On a robot's gripper, two fingers slide in slots in a flat cover. Rubber lips close the slots against chips and coolant. This piece holds the lips down and forms the gripper's outer face.

The datum is the gripper's axis on the cover's top face.
- The cover is a 65 mm disc cut to 36 mm across its flats; the flats run along x.
- The fingers' feet are 13.5 x 6 mm and move 25 mm along x. One sweeps x = -13.5 to 25, y = 8.6 to 14.6; the other is the same, turned by 180°.
- The lips lie along each slot, from y = 5.6 to 17.6. They are 0.8 mm thick, with self-adhesive backs, in seats 0.7 deep.
- Two M3 button screws, with heads 1.65 mm high, go in at x = ±28.
- The fingers' blades pass 3.1 mm above the cover, over those screws too.

We build 500 grippers a year.

Height decides this piece. The blades pass 3.1 mm over the cover and the screw heads take 1.65, so 1.45 mm is left. A sheet of 1.21 mm leaves 0.24 mm over the heads, and about half of that once both its faces are coated. Aluminium 6061-T6 is laser cut, tumbled and powder coated.

The outline is the cover's own, 65 mm with flats 36 apart, so no ledge collects chips. Two 3.4 mm holes take the screws.

Each window is 40.5 x 8 mm, which is 1 mm clear of the foot's sweep all round. The lips can bend up beside the foot there. Along both long sides the plate still covers 2 mm of each lip's back. The lips stand 0.1 mm out of their seats, so the plate nips them toward its two screws. Pressed in all along, they would push back with about 100 N and bow so thin a plate by 0.2 mm or more. At mid-length it therefore only rests on them, and their adhesive holds them there.

Outside each window, 2.4 mm of metal remains to the flat. The middle web is 15 mm wide and joins the two screws.

CAD program (CadQuery, mm):

```python
"""Wiper plate. Clamps the wipers' backs in their seats."""

import cadquery as cq

HAND_T = 36
HAND_NOSE = 65
STROKE = 25
WIPER_ROOM, WIPER_PLATE_T, WIPER_SCREWS = 1, 1.21, 56
FOOT_Y = (8.6, 14.6)
FOOT_L = 13.5
METRIC = {1.6: (0.35, 1.8, 1.5, 3), 2: (0.4, 2.4, 1.5, 3.8), 2.5: (0.45, 2.9, 2, 4.5), 3: (0.5, 3.4, 2.5, 5.5), 4: (0.7, 4.5, 3, 7), 5: (0.8, 5.5, 4, 8.5), 6: (1, 6.6, 5, 10), 8: (1.25, 9, 6, 13), 10: (1.5, 11, 8, 16), 12: (1.75, 13.5, 10, 18)}


def clear(m):
    return METRIC[m][1]


def nose_section():
    """The cover's outline, with the holes for the plate's two screws."""
    return (
        cq.Sketch()
        .circle(HAND_NOSE / 2)
        .rect(HAND_NOSE + 2, HAND_T, mode="i")
        .push([(-WIPER_SCREWS / 2, 0), (WIPER_SCREWS / 2, 0)])
        .circle(clear(3) / 2, mode="s")
        .reset()
    )


def foot_paths():
    """The middle of each finger foot's travel."""
    x, y = (STROKE - FOOT_L) / 2, sum(FOOT_Y) / 2
    return [(x, y), (-x, -y)]


foot_slots = (
    cq.Workplane("XY")
    .pushPoints(foot_paths())
    .rect(STROKE + FOOT_L + 2 * WIPER_ROOM, FOOT_Y[1] - FOOT_Y[0] + 2 * WIPER_ROOM)
    .extrude(WIPER_PLATE_T)
    .edges("|Z")
    .fillet(1)
)

result = (
    cq.Workplane("XY")
    .placeSketch(nose_section())
    .extrude(WIPER_PLATE_T)
    .cut(foot_slots)
)
```
